This undriven wheel runs on the lower flange of an I-beam and carries a crane's trolley or bridge; 2,100 are needed a year. Measured from the middle of the web and the underside of the beam, the flange reaches out to 61 mm, its top slopes down outward at 1 in 6 and is 11.6 mm high at 45 mm out, and the axle lies 78.6 mm high. Two 6306 bearings (30 x 72 x 19 mm) sit side by side from 33 to 71 mm out, with their outer rings turning; beyond 73 mm the fixed axle swells to 56 mm, a side plate stands at 88 mm, and the next wheel's axle is 180 mm along. The wheel takes up to 13.2 kN at 20 m/min, and must also keep its unit from wandering sideways.

Axle height and flange height leave a radius of 67 mm at 45 mm out, so the tread is 134 mm there and is coned 1 in 6 to lie flat on the slope. Over some 30 mm of contact, 13.2 kN gives a pressure near 490 MPa, which calls for a hardened tread. C45 hardens well enough, and 2,100 a year pay for a forging that is then turned, hardened and ground.

A flange 160 mm across and 10 mm thick starts 65 mm out, 4 mm clear of the beam's edge. It leaves 20 mm to the next wheel's flange. Its corner with the tread has a radius of 3 mm: at a sharp corner C45 may crack when it is hardened, and a grinding wheel can't reach into one. The radius still clears the beam's edge, itself rounded to 5 mm.

The outer rings turn under the load and would creep in a loose seat, so the bore is 0.03 mm under 72 mm. A lip of 64 mm bore stops the bearings on the outside and clears the axle's 56 mm foot. On the inside there is a groove for a circlip.

The part in CadQuery (millimetres):

```python
"""Plain wheel, with its axle on z; z runs outward from the middle of the beam's web."""

import cadquery as cq

LEAD_IN = 0.5
TIGHT_SEAT = 0.03
BEAM_W = 122
BEAM_SLOPE = 1 / 6
WHEEL_D = 134
TREAD_IN = 25
TREAD_MID = 45
WHEEL_OUT = 84
WHEEL_FLANGE_D = 160
WHEEL_FLANGE_T = 10
TREAD_OUT = BEAM_W / 2 + 4
TREAD_CORNER_R = 3  # for hardening and grinding; the beam's edge is rounded to 5
WHEEL_BEARING, WHEEL_BEARING_AT = (30, 72, 19), 33  # two 6306
WHEEL_BEARING_END = WHEEL_BEARING_AT + 2 * WHEEL_BEARING[2]
CIRCLIP = {72: (75, 2.5, 2.65)}  # DIN 472: groove, clip, width


def tread_d(station):
    return WHEEL_D + 2 * (station - TREAD_MID) * BEAM_SLOPE


def wheel_bore():
    outer = WHEEL_BEARING[1]
    seat_r = (outer - TIGHT_SEAT) / 2
    # A bore from its mouth to its floor, with a lead-in.
    seat = (
        cq.Workplane("XZ")
        .polyline([
            (0, TREAD_IN),
            (seat_r + LEAD_IN, TREAD_IN),
            (seat_r, TREAD_IN + LEAD_IN),
            (seat_r, WHEEL_BEARING_END),
            (0, WHEEL_BEARING_END),
        ])
        .close()
        .revolve(360, (0, 0), (0, 1))
    )
    hole = cq.Workplane("XY", origin=(0, 0, TREAD_IN)).circle((outer - 8) / 2).extrude(WHEEL_OUT - TREAD_IN)
    # The groove for a circlip that bears on the outer ring of the bearing.
    root, _, width = CIRCLIP[outer]
    groove = cq.Workplane("XY", origin=(0, 0, WHEEL_BEARING_AT - width)).circle(root / 2).extrude(width)
    return seat.union(hole).union(groove)


TREAD = [(tread_d(TREAD_IN) - 3, TREAD_IN), (tread_d(TREAD_IN + 1.5), TREAD_IN + 1.5), (tread_d(TREAD_OUT), TREAD_OUT)]
FLANGE = [(WHEEL_FLANGE_D, TREAD_OUT), (WHEEL_FLANGE_D, TREAD_OUT + WHEEL_FLANGE_T)]

wheel = (
    cq.Workplane("XZ")
    .polyline([(0, TREAD_IN), *[(d / 2, z) for d, z in TREAD + FLANGE], (0, TREAD_OUT + WHEEL_FLANGE_T)])
    .close()
    .revolve(360, (0, 0), (0, 1))
)
wheel = wheel.edges("%CIRCLE").filter(lambda e: abs(e.radius() - WHEEL_FLANGE_D / 2) < 0.01).chamfer(1.5)
wheel = wheel.edges("%CIRCLE").filter(lambda e: abs(e.radius() - tread_d(TREAD_OUT) / 2) < 0.01).fillet(TREAD_CORNER_R)

result = wheel.cut(wheel_bore())
```
